Along the left edge of a robot's roof runs a rail that ties the top of a side upright to the frame and carries a work lamp. Sizes are forward from the rear frame screw.

- Frame: two M8 screws at 0 and 275, put in from outboard. The frame's face lies 66 mm inboard of the rail, and 16 mm spacer tubes bridge the gap.
- Upright at 63 and lamp at 224: both lie under the rail, each held by an M8 screw from above through a 16 mm sleeve.
- The rail is 40 mm high, level with the roof frame.
- Stay within the roof's length, from 335 behind to 502 ahead.
- Loads: a 0.5 kg lamp, and a person pulling with 500 N.
- Rain and hose water.
- 25 a year.

Loads are light, so the risk is crushing a hollow rail with its own screws. I take 40 mm square tube with 3 mm walls in 6063-T6, sawn to 698 mm and drilled; the alloy stands the wet uncoated.

Each screw position has two different holes. The wall under the screw's head gets 9 mm. The opposite wall gets 16.5 mm, so that the spacer or sleeve passes through it and bears on the inside of the head's wall. The screw then squeezes one 3 mm wall between head and tube, and the box section is not pressed flat.

For the frame screws the large holes face inboard. For the upright and lamp they face down. This makes the rail handed. It runs 246 mm behind the rear screw and 177 ahead of the front one, inside the roof's length.

The model, in CadQuery:

```python
"""Left rail.

x runs forward, y outboard and z up, with y = z = 0 on the tube's axis. The rear frame screw, the brief's zero, is at x = 165.
"""

import cadquery as cq

CLEARANCE = {3: 3.4, 4: 4.5, 5: 5.5, 6: 6.6, 8: 9, 10: 11, 12: 13.5, 16: 17.5}
SIDE_LAMP_X = 389
UPRIGHT_X = 228
RAIL = 40
RAIL_WALL = 3
RAIL_X = (-81, 617)
RAIL_SCREW_X = (165, 440)
SPACER_HOLE = 16.5


def at_x(x):
    return cq.Workplane("YZ", origin=(x, 0, 0))


def box_tube(w, h, wall, x, length):
    outer = at_x(x).rect(w, h).extrude(length).edges("|X").fillet(wall * 1.5)
    inner = (
        at_x(x)
        .rect(w - 2 * wall, h - 2 * wall)
        .extrude(length)
        .edges("|X")
        .fillet(wall * 0.5)
    )
    return outer.cut(inner)


side = 1

across, down = [(x, 0) for x in RAIL_SCREW_X], [(UPRIGHT_X, 0), (SIDE_LAMP_X, 0)]
bar = box_tube(RAIL, RAIL, RAIL_WALL, RAIL_X[0], RAIL_X[1] - RAIL_X[0])
for centres, plane, way in ((across, "XZ", side), (down, "XY", -1)):
    holes = cq.Workplane(plane).pushPoints(centres)
    bar = bar.cut(holes.circle(SPACER_HOLE / 2).extrude(way * RAIL))
    holes = cq.Workplane(plane).pushPoints(centres)
    bar = bar.cut(holes.circle(CLEARANCE[8] / 2).extrude(-way * RAIL))

result = bar
```
